Insulation is needed between the copper and the iron in a servo motor's stator: 54,000 pieces a year, one for each slot.

- The slot is 6.45 mm wide at 35 mm from the motor's axis and widens evenly to 11.39 mm at its floor, 49 mm from the axis. The floor's corners have 1.5 mm radii. Nearer the axis than 35 mm, the tips of the teeth narrow the slot to a mouth 2.5 mm wide.
- The iron is 90 mm long, with sharp punched edges at both ends.
- The wires are drawn in from the narrow side after this piece is in place. A separate closure then goes over them.
- The coil runs straight for 3.5 mm beyond each end of the iron, then bends.
- The winding runs from a 400 V switching amplifier, at up to 155 °C.
- Wire needs as much of the slot as possible.

The piece must be thin, tough against wire being dragged over it, and good for 155 °C. A laminate does this: PET film gives the electric strength, and aramid paper on both faces takes heat and rubbing. At 0.25 mm it costs little copper space.

It is laser cut flat and folded hot over a form, so it keeps its shape while the coil goes in. The fold follows the slot's floor and both sides, with the same 1.5 mm outer corners, and stops at 35 mm from the axis. The narrow side stays open for the wires.

Its length is 96 mm. The 3 mm that stands out at each end keeps the wires off the punched edges and adds surface distance to the iron. It ends 0.5 mm before the coil starts to bend, so the bend does not tear it.

CAD program (CadQuery, mm):

```python
"""Slot liner."""

import math
import cadquery as cq

STACK_L = 90
SLOTS = 18
SLOT_FROM = 35
SLOT_TO = 49
SLOT_CORNER = 1.5
TOOTH = 5.8
LINER_T, LINER_CUFF = 0.25, 3


def tan(angle):
    return math.tan(math.radians(angle))


def slot_half_width(x, inset=0.0):
    """Half the width of a slot between two parallel teeth, x from the axis."""
    return x * tan(180 / SLOTS) - (TOOTH / 2 + inset) / math.cos(math.pi / SLOTS)


def slot_lining(start, inset, length):
    """The slot's space from start to its floor, inset from the iron, centred along z."""
    floor = SLOT_TO - inset
    return (
        cq.Workplane("XY")
        .workplane(offset=-length / 2)
        .polyline([
            (start, -slot_half_width(start, inset)),
            (floor, -slot_half_width(floor, inset)),
            (floor, slot_half_width(floor, inset)),
            (start, slot_half_width(start, inset)),
        ])
        .close()
        .extrude(length)
        .edges("|Z and >X")
        .fillet(SLOT_CORNER - inset)
    )


liner = slot_lining(SLOT_FROM, 0, STACK_L + 2 * LINER_CUFF).cut(
    slot_lining(SLOT_FROM - 1, LINER_T, 2 * STACK_L)
)

result = liner
```
